Three check valves in a burette each close with a 5 mm alumina ball, and need a seat that stays tight with no soft seal. The seat goes into a bored ETFE socket in the valve's nose, 8 mm across and 2.5 mm deep, and must end flush with it; an O-ring 7 x 2 is squeezed between the nose and the valve block; in two valves the ball lies on the inner side, in the third on the outer side. The stopcock's passages are 2.5 mm wide, the pressure on the closed ball reaches 2.5 bar, and water, ethanol, dilute hydrochloric acid, sodium hydroxide and steam at 121 °C all touch it. With three in every burette, 9,000 are needed a year.

Alumina resists the reagents, and as hard as the ball it keeps its shape under it. The ring is pressed and fired, a shape with no undercuts. Firing shrinks it unevenly, so rim, back and cone are then ground.

The ball lies in a 90° cone, which it touches on a circle of 5 / √2 = 3.54 mm. The cone runs from 3 to 4.4 mm across, so that circle lies well within it. At 2.5 bar the ball is pressed on with 0.25 x 9.8 = 2.5 N.

The 3 mm bore has 7.1 mm², more than the 4.9 mm² of the passages, so the seat doesn't throttle the flow.

The rim measures 8.08 mm, a press fit of 0.08 mm that holds the ring in the softer plastic. In steam it lets go: ETFE grows by about 0.00013 per °C, which from 20 to 121 °C widens the socket by 8 x 101 x 0.00013 = 0.105 mm, while the ring grows by less than 0.01 mm. The O-ring under the nose, 7 mm across inside, then keeps the ring in, and the socket grips again as it cools. The valves must therefore stay screwed in when the burette is autoclaved. Both its edges taper by 0.15 mm over 0.35 mm. The seat can therefore be pressed in either way round, and one part serves all three valves.

The part in build123d (millimetres):

```python
"""Valve seat."""

from build123d import *

TIGHT = 0.08  # interference of press fits in plastics
SEAT_D, SEAT_H, SEAT_BORE, SEAT_CONE = 8, 2.5, 3, 0.7
SEAT_RIM = [((SEAT_D + TIGHT) / 2 - lead, z) for lead, z in ((0.15, 0), (0, 0.35), (0, SEAT_H - 0.35), (0.15, SEAT_H))]


def outline(*points, plane=Plane.XZ):
    """A closed sketch through (u, v), or (u, v, corner radius)."""
    with BuildSketch(plane) as sketch:
        Polygon(*[p[:2] for p in points], align=None)
        for u, v, *radius in points:
            if radius:
                fillet(sketch.vertices().sort_by_distance((u, v, 0))[0], radius[0])
    return sketch.sketch


stock = 0

rim = [(r + stock, z or -stock) for r, z in SEAT_RIM]
with BuildPart() as seat:
    revolve(outline((SEAT_BORE / 2, -stock), *rim, (SEAT_BORE / 2 + SEAT_CONE - stock, SEAT_H), (SEAT_BORE / 2, SEAT_H - SEAT_CONE + stock)), Axis.Z)

result = seat.part
```
